We need a sliding mount that tensions a toothed belt, 800 a year. Two of the axes in a dispensing robot have one.

Datum: the idler's axis, on the rear face of an 8 mm mounting plate, with x pointing away from the motor. The idler's axle is pressed into this part. It has an 8.04 mm foot, 7.5 long, and passes forwards through a slot in the plate. From the working position the part slides 6 mm towards the motor, to slip the belt on, and 2 mm away from it. Two M4 screws from behind clamp it to threads in the plate at x -12, y ±8.5. An M4 jack screw in a block at x -34 pushes it outwards.

The belt pulls towards the motor, 15 mm in front of the datum face: 70 N at rest, 314 N in a stall. On one axis a notched cross bar runs behind the plate from x -4 to 16, and leaves 11 mm of free depth and 29 mm of free width. The heads of the two clamping screws lie clear of the bar and may stand out further.

The part is a small block, 34 x 26 x 10 mm, milled from 6061 flat bar in two set-ups. At 10 mm thick it grips the axle's full 7.5 mm foot in a reamed 8.00 mm hole and still fits the 11 mm of depth.

Two slots, 4.5 wide and 12.5 long, give the 8 mm of travel. Their middle lies 2 mm nearer the idler than the screws, because the travel is 6 mm one way and 2 the other.

The belt pulls in front of the plate and tries to lever the block off it. The block turns about its outer edge at x 8, which is 20 mm from the screws. A stall then asks 314 x 15 / 20 = 236 N of the two screws together, which is little for M4. The end at x -26 is a plain face for the jack screw, with 8 mm of room to the screw's block.

CAD program (OpenSCAD, mm):

```openscad
// Belt adjuster.

$fn = 96;

SIDES = [-1, 1];
CLEARANCE = 4.5;  // M4
LEAD_IN = 0.3;
eps = 0.01;

AXLE_SEAT = 8;
ADJUSTER_T = 10;
// travel towards the motor and away from it; the belt slips over a flange after 4.7
SLACKEN = 6;
TIGHTEN = 2;
BELT_PLAY = SLACKEN + TIGHTEN;
PLAY_SHIFT = (SLACKEN - TIGHTEN) / 2;
ADJUSTER = [[-26, -13], [8, 13]];  // opposite corners
ADJUSTER_R = 2;
ADJUSTER_SCREWS = [for (s = SIDES) [-12, s * 8.5]];

module rounded_rectangle(corners, r) {
    translate(corners[0] + [r, r])
        offset(r = r)
            square(corners[1] - corners[0] - 2 * [r, r]);
}

// Slot along x, centred; travel is the distance between its end centres.
module slot(travel, d) {
    hull()
        for (s = SIDES)
            translate([s * travel / 2, 0])
                circle(d = d);
}

// The room of one reamed through hole, from z = 0 down.
module reamed(d, depth) {
    r = d / 2;
    translate([0, 0, -depth - eps])
        cylinder(r = r, h = depth + 2 * eps);
    translate([0, 0, -LEAD_IN])
        cylinder(r1 = r, r2 = r + LEAD_IN + eps, h = LEAD_IN + eps);
}

module adjuster() {
    difference() {
        translate([0, 0, -ADJUSTER_T])
            linear_extrude(ADJUSTER_T)
                difference() {
                    rounded_rectangle(ADJUSTER, ADJUSTER_R);
                    for (p = ADJUSTER_SCREWS)
                        translate(p + [PLAY_SHIFT, 0])
                            slot(BELT_PLAY, CLEARANCE);
                }
        reamed(AXLE_SEAT, ADJUSTER_T);
    }
}

adjuster();
```
